Design the small wheel on the motor that turns a robot's waist. It drives a gear of 78 teeth, module 2, 20° pressure angle, at 104 mm centre distance.

Datum is the motor's mounting face, with distances measured along the shaft. The gear's teeth lie from 40 to 56 mm. The shaft is 22 mm thick and 55 mm long. Its 6 mm wide key runs from 20 to 52 mm and stands 2.5 mm proud. The motor's pilot reaches to 6 mm.

Motor and wheel are lowered together into a 60 mm bore whose floor is at 59 mm. Peak torque is 16 N m, reversing constantly, at up to 2,850 rpm in grease. Play in the teeth shows at the torch, so wear must stay low. 300 a year.

A centre distance of 104 mm with 78 teeth of module 2 leaves 26 teeth. The pitch diameter is 52 mm and the tips 56 mm, which pass the 60 mm bore.

Strength is easy: 16 N m at 26 mm is 615 N, or about 55 MPa at the tooth root. Wear decides. The teeth meet at 7.8 m/s and reverse all day, so I take 16MnCr5, hobbed and case-hardened. Teeth are cut 0.1 mm thin for running play.

The teeth run from 39 to 57 mm, 1 mm past the gear on each side, so small errors in height cost no contact. A 40 mm hub reaches back to 10 mm, clear of the motor's pilot.

Only 4 mm is left beyond the shaft's end, too little for a screw head there. An M5 set screw through the hub presses on the key instead. Over the keyway 9.7 mm of metal remains below the tooth roots.

The part in build123d (millimetres):

```python
"""Pinion."""

import math
from typing import NamedTuple
from build123d import *

PITCH = {3: 0.5, 4: 0.7, 5: 0.8, 6: 1, 8: 1.25, 10: 1.5, 12: 1.75, 16: 2}


class Servo(NamedTuple):
    """AC servo motor: square flange with pilot and four screws, then stator, brake and encoder in a row."""
    square: float
    length: float
    pilot: float
    pilot_length: float
    pcd: float
    screw: int
    flange: float
    shaft: float
    shaft_length: float
    key: float  # length of the DIN 6885 key; 0: a flat
    end_screw: int  # tapped centre of the shaft
    bearing: tuple
    sockets: tuple  # threads of the power and the encoder socket, which differ so that their plugs can't be swapped; none: one low plug, and a tapped flange


SERVO_130 = Servo(130, 262, 110, 6, 145, 8, 12, 22, 55, 32, 6, (25, 52, 15), (23, 17))
KEY_WIDTH = 6
KEYWAY = 2.8
MOTOR_DECK = 300
GEAR_MODULE = 2
PINION_TEETH = 26
GEAR_Z = 244
GEAR_WIDTH = 16
BACKLASH = 0.1
PINION_HUB = (40, 10, 24)


def facing(way, x=0, y=0, z=0):
    """The face at that point which looks along way. Its own x is the piece's x, or y where it looks along x."""
    normal = [0, 0, 0]
    normal["XYZ".index(way[1])] = int(way[0] + "1")
    return Plane((x, y, z), x_dir=(0, 1, 0) if way[1] == "X" else (1, 0, 0), z_dir=normal)


class Holes(NamedTuple):
    """Holes in a face. kind: drill, flat (flat bottom), ream or tap; depth is that of the full size."""
    face: Plane
    spots: list
    d: float
    depth: float
    kind: str = "drill"
    sink: tuple = ()  # a counterbore's diameter and depth
    over: float = 0  # metal that stands above the face
    fine: float = 0  # the pitch of a fine thread
    cone: float = 0  # a countersink's diameter

    @property
    def pitch(self):
        return self.fine or PITCH.get(self.d, 0)

    @property
    def drill(self):
        return {"tap": round(self.d - self.pitch + 0.01, 1), "ream": self.d - 0.2}.get(self.kind, self.d)

    @property
    def drill_depth(self):
        return self.depth + {"tap": 2 * self.pitch, "ream": 1}.get(self.kind, 0)

    def places(self, lift=0):
        return [Location(self.face) * Pos(x, y, lift) for x, y in self.spots]

    def seats(self):
        """Where the heads of screws in these holes bear."""
        return self.places(-self.sink[1] if self.sink else 0)

    def cutters(self):
        tip = 0 if self.kind == "flat" else 0.3 * self.drill
        steps = [(self.sink[0] / 2, self.over), (self.sink[0] / 2, -self.sink[1]), (self.d / 2, -self.sink[1])] if self.sink else [(self.d / 2, self.over)]
        if self.cone:
            steps = [(self.cone / 2 + self.over, self.over), (self.d / 2, (self.d - self.cone) / 2)]
        steps += [(self.d / 2, -self.depth)] + [(self.drill / 2, -self.depth), (self.drill / 2, -self.drill_depth)] * (self.drill != self.d)
        tool = spun([(0, self.over), *steps, (0, -self.drill_depth - tip)])
        return [tool.moved(at) for at in self.places()]


def tapped(face, spots, m, depth, over=0, fine=0):
    return Holes(face, spots, m, depth, "tap", over=over, fine=fine)


def machine(*features):
    """Cuts these features from the part that is being built."""
    for feature in features:
        add(feature.cutters(), mode=Mode.SUBTRACT, clean=False)


def spun(profile):
    """A round body about z from its half section (radius, z)."""
    return Solid.revolve(Face(Wire.make_polygon([(r, 0, z) for r, z in profile])), 360, Axis.Z)


def chamfered(*points):
    """A half section whose corners (radius, z, size) are broken by that size."""
    profile = []
    for before, (r, z, *size), after in zip(points[-1:] + points[:-1], points, points[1:] + points[:1]):
        steps = [(Vector(other[:2]) - Vector(r, z)).normalized() * size[0] for other in (before, after)] if size else [Vector()]
        profile += [(round(r + step.X, 3), round(z + step.Y, 3)) for step in steps]
    return profile


def turn(profile, mode=Mode.ADD, on=Plane.XY):
    """Revolves a half section (radius, z) about the z of that plane, in the part that is being built."""
    revolve(on * Face(Wire.make_polygon([(r, 0, z) for r, z in profile])), Axis(on.origin, on.z_dir), mode=mode)


def block(x, y, z, mode=Mode.ADD, r=0, along=Axis.Z):
    """A block between those pairs of coordinates; r rounds its edges along that axis."""
    (x0, x1), (y0, y1), (z0, z1) = sorted(x), sorted(y), sorted(z)
    box = Solid.make_box(x1 - x0, y1 - y0, z1 - z0, Plane((x0, y0, z0)))
    add(box.fillet(r, box.edges().filter_by(along)) if r else box, mode=mode)


def teeth(count, bore, low, high):
    """Adds a ring of 20 degree involute teeth, the first of them on the x axis."""
    pitch = GEAR_MODULE * count / 2
    base, root, tip = pitch * math.cos(math.radians(20)), pitch - 1.25 * GEAR_MODULE, pitch + GEAR_MODULE
    roll = lambda r: math.tan(a := math.acos(min(base / r, 1))) - a
    half = lambda r: (math.pi * GEAR_MODULE / 2 - BACKLASH) / (2 * pitch) + roll(pitch) - roll(r)
    start = max(base, root)
    edges = []
    for k in range(count):
        at = lambda r, side, k=k: Vector(r, 0, 0).rotate(Axis.Z, 360 * k / count + side * math.degrees(half(r)))
        flank = (start, (start + tip) / 2, tip)
        edges += [Edge.make_three_point_arc(*(at(r, side) for r in flank)) for side in (-1, 1)]
        edges += [Edge.make_line(at(root, side), at(start, side)) for side in (-1, 1) if start > root]
        edges += [Edge.make_three_point_arc(at(tip, -1), at(tip, 0), at(tip, 1)), Edge.make_line(at(root, 1), at(root, -1, k + 1))]
    extrude(Pos(0, 0, low) * Face(Wire(edges), [Wire.make_circle(bore / 2)]), high - low, dir=(0, 0, 1))


CENTRE = [(0, 0)]
PINION_TEETH_AT = (MOTOR_DECK - GEAR_Z - GEAR_WIDTH - 1, MOTOR_DECK - GEAR_Z + 1)
PINION_SET_HOLE = tapped(facing("+X", PINION_HUB[0] / 2, z=PINION_HUB[2]), CENTRE, 5, 8)


def pinion_blank(rim, stock=0):
    (low, high), hub, bore = PINION_TEETH_AT, PINION_HUB[0] / 2, SERVO_130.shaft / 2 - stock
    return chamfered((bore, PINION_HUB[1], 0.8), (hub, PINION_HUB[1], 1), (hub, low, 1), (rim, low), (rim, high), (bore, high, 0.8))


with BuildPart() as pinion:
    turn(pinion_blank(PINION_HUB[0] / 2 + 2))
    teeth(PINION_TEETH, PINION_HUB[0], *PINION_TEETH_AT)
    block((0, SERVO_130.shaft / 2 + KEYWAY), (-KEY_WIDTH / 2, KEY_WIDTH / 2), (0, PINION_TEETH_AT[1]), Mode.SUBTRACT)  # DIN 6885
    machine(PINION_SET_HOLE)

result = pinion.part
```
